Each side of a children's robot's head ends in a round ear. This part closes its middle and, together with a coloured ring, holds the ear on the head.

Datum: the ear's outer face, depths inward.
- Ring: bore 35.05 mm at the face, widening inward by 0.75° a side; its 37.6 mm sleeve ends at 4.0 mm depth, and its rim bears on the shell from outside at about 1.7 mm.
- Shell: a floor from 1.7 to 3.9 mm depth with a 37.9 mm hole, split across the middle by the head's seam. Behind it there is room 44 mm across.
- The ear goes in before the head is closed, and must not come off in a child's hands or in toy drop tests.
- The visible face is white and has no sharp edge.
- Needed: 100,000 a year.

Since the shell's hole is split by the seam, the ear can be caught in it and needs no screw. A 41 mm flange, 1.5 mm thick, lies behind the 37.9 mm hole and overlaps it by about 1.5 mm all round. Its front stands at 4.0 mm depth, where the ring's sleeve ends, so the two pieces clasp the shell's floor with a little play. Cement in the bore, which is 0.05 mm wider than the cap, joins them.

The body is a cup, 35 mm across, moulded in white ABS. The face is 1.8 mm and the skirt about 1.7 mm thick, because a solid plug of 5.5 mm would sink in the middle of a visible surface. The skirt widens inward by 0.75°, as the bore does, which also lets it leave the mould. The gate sits on the flange, out of sight. The outer edge is rounded by 0.3 mm.

The part in CadQuery (millimetres):

```python
"""Ear cap."""

import math
import cadquery as cq

WALL = 2.2
DRAFT = 0.75
EAR_RING = 42
EAR_CAP = 35
EAR_T = 1.7


def slope(angle):
    return math.tan(math.radians(angle))


def make_ear_cap():
    deep = EAR_T + WALL + 0.1
    bottom = deep + 1.5
    r_cap = EAR_CAP / 2
    r_flange = (EAR_RING - 1) / 2
    r_hollow = (EAR_CAP - 3.4) / 2
    return (
        cq.Workplane("XZ")
        .moveTo(0, 0)
        .lineTo(r_cap, 0)
        .lineTo(r_cap + deep * slope(DRAFT), -deep)
        .lineTo(r_flange, -deep)  # flange behind the shell
        .lineTo(r_flange, -bottom)
        .lineTo(r_hollow + (bottom - 1.8) * slope(DRAFT), -bottom)
        .lineTo(r_hollow, -1.8)
        .lineTo(0, -1.8)
        .close()
        .revolve(360, (0, 0), (0, 1))
        .faces(">Z")
        .edges()
        .fillet(0.3)
    )


result = make_ear_cap()
```
